We need a support that stands on a plotter's head plate and holds a 9 g servo lying on its side, with a pen slide's back plate on its front and a cable plate on its rear. Take the middle of its foot as datum. The servo's body, 22.8 × 12.2 mm, is centred 7.2 mm to the right and 10 mm up; it enters from the rear, and its ears take M2 screws 27.8 mm apart. Two M3 bolts pass through all three pieces, at 7.5 mm right and 20 mm up, and 14 mm left and 12.5 mm up. M3 screws come up through the head plate at ±22 mm. The body's front stands 4.3 mm ahead of its ears and must not pass the front face; only the gear cover does. A jammed servo pushes with 12 N. Quantity: 300 a year.

A bar on edge does the whole job: its edge is the foot and its two faces seat the plates. Flat bar of 6.35 × 23.8 mm in 6061-T6 needs no facing. It is thicker than the 4.3 mm of servo that enters it and leaves 2 mm of metal above the higher bolt hole. It is sawn 50 mm long, which leaves room outside the foot screws.

One milling set-up cuts the window and all the cross holes. The window is 23.6 × 13.8 mm, with 0.4 mm clearance at each end of the servo and 1.7 mm corner radii that a 3 mm cutter can make. Webs of 1.1 mm remain between window and M2 threads, enough for so light a servo.

The foot's M3 threads are 6 mm deep with a 7 mm core, which ends 2 mm below the right-hand servo screw. The piece is tumbled and anodised black.

The part in CadQuery (millimetres):

```python
"""Servo mount. A bar that stands on the head plate and carries the servo and both upright plates; its rear face lies on z = 0."""

import cadquery as cq

SHEET = 3.04
CLEAR = {2: 2.4, 3: 3.4, 4: 4.5, 5: 5.5}  # clearance holes by thread
PITCH = {2: 0.4, 3: 0.5, 4: 0.7, 5: 0.8}
SIDES = (-1, 1)  # left, right
PROFILE = 20
FOOT_H = 15
BEAM_Z = FOOT_H + 2 * PROFILE
BEAM_TOP = BEAM_Z + PROFILE
GUIDE = dict(w=12, h=8, waist=10, pitch=25, hole=3.5, head=6, sink=4.5, top=13, gap=3, wide=27, long=45.4, steel=32.4, along=20, across=20, m=3, deep=3.5)
GANTRY_SPACER_T = 5
GANTRY_SPACERS = 2
UNDERPLATE_Z = BEAM_TOP + GUIDE["top"]
GANTRY_TOP = UNDERPLATE_Z - GANTRY_SPACERS * GANTRY_SPACER_T
HEAD_L = 60
HEAD_Z = GANTRY_TOP + GUIDE["top"]
HEAD_TOP = HEAD_Z + SHEET
MOUNT_W, MOUNT_T, MOUNT_H = 50, 6.35, 23.812  # flat bar of 1/4 x 15/16 inch, on edge
MOUNT_FRONT = -HEAD_L / 2
MOUNT_SCREWS, MOUNT_TAP, MOUNT_CORE = [(k * 22, MOUNT_FRONT + MOUNT_T / 2) for k in SIDES], 6, 7  # from below, into its edge
MOUNT_WINDOW, MOUNT_WINDOW_R = (23.6, 13.8), 1.7  # for the servo
HEAD_BOLTS = [(7.5, 114), (-14, 106.5)]  # the first one's head is also the slide's upper stop; a key reaches the second through the slide plate
SERVO_AT = (12.5, 104)
SERVO_L = 22.8
SERVO_AXIS = 6.1
SERVO_HOLES = 27.8
SERVO_MID = SERVO_AXIS - SERVO_L / 2
MOUNT_WINDOW_AT = (SERVO_AT[0] + SERVO_MID, SERVO_AT[1])
SERVO_SCREWS = [(MOUNT_WINDOW_AT[0] + k * SERVO_HOLES / 2, SERVO_AT[1]) for k in SIDES]


def on_mount(x, z):
    """A place on the head's upright plates, as the servo mount has it."""
    return x, z - HEAD_TOP


window = (
    cq.Workplane("XY")
    .center(*on_mount(*MOUNT_WINDOW_AT))
    .rect(*MOUNT_WINDOW)
    .extrude(MOUNT_T)
    .edges("|Z")
    .fillet(MOUNT_WINDOW_R)
)

mount = (
    cq.Workplane("XY")
    .box(MOUNT_W, MOUNT_H, MOUNT_T, centered=(True, False, False))
    .cut(window)
    .pushPoints([on_mount(*hole) for hole in SERVO_SCREWS])
    .circle(2 / 2)  # tapped M2
    .cutBlind(MOUNT_T)
    .pushPoints([on_mount(*hole) for hole in HEAD_BOLTS])
    .circle(CLEAR[3] / 2)
    .cutBlind(MOUNT_T)
)

for d, deep in ((3, MOUNT_TAP), (3 - PITCH[3], MOUNT_CORE)):  # tapped M3
    mount = mount.cut(
        cq.Workplane("XZ")
        .pushPoints([(x, MOUNT_T / 2) for x, _ in MOUNT_SCREWS])
        .circle(d / 2)
        .extrude(-deep)
    )

result = mount
```
